The port side of the stern fin has a door that comes off often. Ahead of it we want a fixed skin, round two gas charging valves and a battery cable that should stay put when the door is removed.

Datum: the lower fore screw; distances run aft and up. M6 threads in the aluminium frame are at (0, 0), (0, 445), (205, 0) and (205, 445). The charging valves, 30 mm across and up to 32 mm high, stand on the frame at (60, 460) and (140, 460). The cable leaves at (90, 388) through a grommet made for a 40 mm hole.

The door's edge is at 237 mm aft, and a corner strip ends 36.5 mm ahead. The fin's floor is 47 mm below the datum and its deck 510 mm above. Outboard lies a battery pod, whose round end flange comes within 25 mm of the frame's face, 151 mm above the datum and 175 to 213 mm aft. Water stands on both sides. We build two a year.

With water on both sides the skin carries almost nothing, so 1.9 mm 5052 sheet is enough, and it agrees with the aluminium frame in salt water. It is a flat laser-cut piece, about 270 × 541 mm.

It stops 2 mm from the door, so the door lifts away without touching it, and 1 mm from the corner strip. It keeps 4 mm from the floor and 12 mm from the deck.

The valves bolt to the frame, not to the skin. Their holes are 36 mm, 3 mm clear all round, so charging forces never reach the thin sheet and the panel can be drawn off over them. It comes off top edge first: the pod's flange leaves it only 23 mm to move straight out, and the valves stand 32 mm high. Swung out on its lower edge, it clears them with about 12 mm of movement at the flange. The cable's hole is the 40 mm that its grommet wants. Four 6.6 mm holes near the corners take the M6 screws.

CAD program (FreeCAD, mm):

```python
"""Filler panel. x runs forward and y up; the datum, the lower fore screw, is at (-990, 90). z = 0 is the outer face."""

import FreeCAD as App
import Part
from FreeCAD import Vector

SKIN = 1.9
DECK = 4.76
PLATE = 9.53
CLEAR = {3: 3.4, 4: 4.5, 5: 5.5, 6: 6.6, 8: 9, 10: 11, 12: 13.5, 16: 17.5}
PANEL_M = 6
GROMMET = 40
KEEL_AFT = -925
SEAM = 20  # the skin stops this far short of FIN_FORE
FIN_TOP, FIN_FORE = 605, KEEL_AFT - PLATE
FIN_UNDER = FIN_TOP - DECK
FIN_SOLE = 38.1
FIN_PANEL_SCREWS = ((-990, 535), (-990, 90))
DOOR_X = -1226
DOOR_SCREWS = ((-1195, 535), (-1195, 90))
FILLERS, FILLER_HOLE = {"Air filler": (-1050, 550), "Oxygen filler": (-1130, 550)}, 36  # the flasks are charged here, above the port pod
FIN_WAY = (-1080, 478)
FIN_FLOOR = FIN_SOLE + DECK


def holes(d, *points):
    return [Part.makeCylinder(d / 2, SKIN + 2, Vector(x, y, -1)) for x, y in points]


aft, fore = DOOR_X + 1, FIN_FORE - SEAM
low, high = FIN_FLOOR + 4, FIN_UNDER - 12

panel = Part.makeBox(fore - aft, high - low, SKIN, Vector(aft, low, 0))

# round the two fore corners
corners = [e for e in panel.Edges if abs(e.CenterOfMass.x - fore) < 1e-3 and abs(e.CenterOfMass.z - SKIN / 2) < 1e-3]
panel = panel.makeFillet(4, corners)

panel = panel.cut(
    holes(CLEAR[PANEL_M], *FIN_PANEL_SCREWS)
    + holes(GROMMET, FIN_WAY)
    + holes(CLEAR[PANEL_M], *DOOR_SCREWS)
    + holes(FILLER_HOLE, *FILLERS.values())
)

result = panel
Part.show(result)
```
